Design the wear protection for the sloping bow of an amphibious vehicle that weighs 4 t laden and slides up banks and over rocks. The bow is 2.5 mm painted steel, 1,200 mm wide. Its slope rises at 32.6 degrees and is 639 mm long between the welded seam at the hull bottom and the bend at the upright front; seam and bend must stay free. The hull behind is a closed, floating room, so nothing here may let water in. Inside, a shelf stand 440 mm wide is welded across the middle of the slope before the protection is fitted; its level underside meets the bow 427 mm up from the seam. The protection must lie close to the bow without trapping water, and a workshop should be able to replace it without cutting the hull open. It lives in mud, gravel and water. One per vehicle, 60 a year.

Scraping wears the outer sheet, so a second, replaceable one takes it: a flat plate of 2.5 mm S355, laser-cut, countersunk and painted. Steel on steel gives no galvanic pair in the water. The plate is 920 mm wide and 600 mm long and weighs 0.92 x 0.60 x 0.0025 x 7,850 = 10.8 kg.

It starts 25 mm above the seam and stops 14 mm short of the bend, so it lies on flat sheet only. Adhesive fills the joint, which keeps water out from between the sheets, and sealed blind rivets hold it. There are 67 holes of 5.2 mm: three rows across with a pitch of 63 mm, a row up each side 20 mm from the edge, and eight in the field. To replace the plate, the rivets are drilled out and the adhesive is cut. The corners have a 4 mm radius.

The holes are countersunk at 120 degrees to 10 mm, which is 1.4 mm deep, for sealed rivets with flush heads. Plain holes would leave the heads 2 to 3 mm proud, where rocks shear them off and open the hull to water. The plate must be replaced before 1 mm has worn away, while 0.4 mm of each head is left.

The middle row lies 400 mm above the seam, which gives its rivets 15 mm of room under the shelf stand. At 420 mm the seven in the middle would strike the stand before they are set: they would have 3 mm behind the bow and need about 6 mm. The bow needs the same 15 holes, so its designer is asked to put that row at 400 mm too.

CAD program (CadQuery, mm):

```python
"""Bow plate, drawn in its place on the vehicle: x to the left, y to the rear, z up from the ground. The seam at the hull bottom lies at y = -1090, z = 548."""

import math
import cadquery as cq

FRONT, REAR = -1, 1
ENDS = (FRONT, REAR)


def sin(degrees):
    return math.sin(math.radians(degrees))


def cos(degrees):
    return math.cos(math.radians(degrees))


HULL_T = 2.5
FLOOR_Z = 548
FLOOR_Y = 1090
BOW_Y = 1628
BOW_Z = 892
RAKE = math.degrees(math.atan2(BOW_Z - FLOOR_Z, BOW_Y - FLOOR_Y))
RAKE_L = math.hypot(BOW_Z - FLOOR_Z, BOW_Y - FLOOR_Y)
WEAR_HALF = 460
WEAR_MARGIN = 14
HEAD_D = 10  # flush rivet heads
HEAD_ANGLE = 120


def spread(first, last, count):
    return [first + (last - first) * (k / (count - 1)) for k in range(count)]


OUT = (1, 0, 0)
WEAR_PLANE = cq.Plane(origin=(0, -FLOOR_Y, FLOOR_Z), xDir=OUT, normal=(0, -sin(RAKE), -cos(RAKE)))  # y runs up the bow
BOW_RIVETS = [
    *((x, up) for up in (55, 400, RAKE_L - 38) for x in spread(-WEAR_HALF + 20, WEAR_HALF - 20, 15)),  # the row at 400 passes under the shelf stand inside
    *((side * (WEAR_HALF - 20), up) for side in ENDS for up in (115, 175, 235, 295, 355, 480, 540)),
    *((-365, 530), (-290, 530), (-120, 100), (-130, 250), (-100, 365), (300, 100), (285, 250), (300, 365)),
]

result = (
    cq.Workplane(WEAR_PLANE)
    .workplane(offset=HULL_T)
    .center(0, (25 + RAKE_L - WEAR_MARGIN) / 2)
    .rect(2 * WEAR_HALF, RAKE_L - WEAR_MARGIN - 25)
    .extrude(HULL_T)
    .edges(cq.selectors.ParallelDirSelector(WEAR_PLANE.zDir))
    .fillet(4)
    .copyWorkplane(cq.Workplane(WEAR_PLANE).workplane(offset=2 * HULL_T))
    .pushPoints(BOW_RIVETS)
    .cskHole(5.2, HEAD_D, HEAD_ANGLE, depth=8)
)
```
